On a laboratory heater's control panel, an unbroken tinted film 0.125 mm thick is to be stuck into a recess 0.175 mm deep and end flush. With the middle key as datum, the film's corners lie at (±49.5, −14), radius 22, and (±41.3, 38), radius 2. The panel has a 71 by 20 mm opening at y 19.7 round a backlit display, 70 by 18 at y 19, whose light must not leak past its edges. Five more holes lie at y 0: 12.4 mm wide at x −30, −15, 0 and 15, and 13.4 at x 31. In each, a 3.5 mm switch button waits just below and travels 0.25 mm when a finger bends the film. Devise what joins film and panel; 3,000 a year.

Film and recess leave 0.05 mm, so the joint is a thin double-sided polyester tape. Black tape also does the masking: its 67.5 x 14 mm window is smaller than the display and hides the gap round it.

The outline matches the film, so the whole edge is sealed.

Under each key, tape bonded to the panel right up to the hole would stiffen the film, while a plain hole would let the small button dent it. So a disc of tape, 12 or 13 mm across, stays under the film to spread the button's force. A slit 0.75 mm wide frees it from the rest and leaves the film unbonded just beyond the hole's edge. A 3 mm root keeps the disc attached, so the tape is laid as one piece.

Such slits are too narrow for a steel-rule die; a laser cuts them between the liners.

The model, in CadQuery:

```python
"""Overlay tape."""

import cadquery as cq

TAPE_T = 0.05
OVERLAY = [(-49.5, -14, 22), (49.5, -14, 22), (41.3, 38, 2), (-41.3, 38, 2)]  # corners and their radii
KEYS = [(-30, 12), (-15, 12), (0, 12), (15, 12), (31, 13)]  # x, diameter
KEY_FREE = 0.75
KEY_ROOT = 3
WINDOW_Y, WINDOW_L, WINDOW_W = 19, 67.5, 14


def rounded(corners, thickness):
    """A polygonal plate from corners (x, y, radius)."""
    plate = cq.Workplane("XY").polyline([c[:2] for c in corners]).close().extrude(thickness)
    for x, y, r in corners:
        plate = plate.edges("|Z").edges(cq.selectors.NearestToPointSelector((x, y, 0))).fillet(r)
    return plate


tape = rounded(OVERLAY, TAPE_T)
window = cq.Workplane("XY").center(0, WINDOW_Y).rect(WINDOW_L, WINDOW_W).extrude(TAPE_T)
tape = tape.cut(window)

for x, d in KEYS:  # a tongue under each key keeps the button from denting the film
    key = cq.Workplane("XY", origin=(x, 0, 0))
    root = key.box(KEY_ROOT, d / 2 + 2 * KEY_FREE, TAPE_T, centered=(True, False, False))
    slot = key.circle(d / 2 + KEY_FREE).circle(d / 2).extrude(TAPE_T).cut(root)
    tape = tape.cut(slot)

result = tape
```
